Standing riders lean on a folding side guard at each side of the truck. This part is the guard's frame, inside its foam pad.

Zero is the guard's pivot, z up, y fore and aft.
- Hinge plate: 10 mm thick, y = ±32.5, from the pivot up to z = 190. The frame is fixed along its two upright edges.
- Pad: foam from z = 36 to 235, 134 mm long and 46 thick at its foot, 126 x 36 at the top. It slips over the frame from above.
- A fixed cowl below ends at z = 34.

The top should be a smooth handhold above the pad, no higher than z = 300. A rider pushes sideways on it with 300 N. Each truck has two, so we need 100 a year.

A single bent tube gives both the frame and the handhold. I take 25 x 2 mm S235, which bends and welds easily. With its legs at y = ±45, their inner sides just touch the plate's edges at ±32.5, ready for the weld.

The crown is a half circle of 45 mm radius, so one bend joins the legs and no corner presses into a hand. It tops out at z = 295, under the limit of 300. Between the pad and the underside of the tube that leaves 35 mm of free space at the middle, and 28 mm at y = ±20. A finger is up to about 20 mm thick, and more in a glove: with legs 20 mm shorter, only 15 mm would be left, and a hand couldn't close round the tube. The legs end at z = 35, 1 mm above the cowl.

Above the plate the two legs stand alone. A push of 300 N at the crown bends them over 92 mm: 28 N m over 2 x 770 mm³ is 18 MPa. The wall is thus set by bending without wrinkles and by welding, not by the rider.

The model, in build123d:

```python
"""Guard hoop, about the guard's pivot. It is drawn with its legs at x = -45 and 45; on the truck it is turned 90 degrees about z, so that they stand along y."""

from build123d import *

SIDES = (-1, 1)  # left, right
GUARD_H = 295  # leaves 35 for the fingers between pad and crown
GUARD_D = 25
GUARD_R = 45
GUARD_FOOT = 35
half = GUARD_R
low = GUARD_FOOT
top = GUARD_H - GUARD_D / 2
radius = GUARD_R
d = GUARD_D
wall = 2

with BuildPart() as tube:
    with BuildLine(Plane.XZ) as path:
        for s in SIDES:
            Line((s * half, low), (s * half, top - radius))
            CenterArc((s * (half - radius), top - radius), radius, 90, -s * 90)
        if half > radius:
            Line((radius - half, top), (half - radius, top))
    with BuildSketch(Plane(path.wire() @ 0, z_dir=path.wire() % 0)):
        Circle(d / 2)
        Circle(d / 2 - wall, mode=Mode.SUBTRACT)
    sweep(path=path.wire())

result = tube.part
```
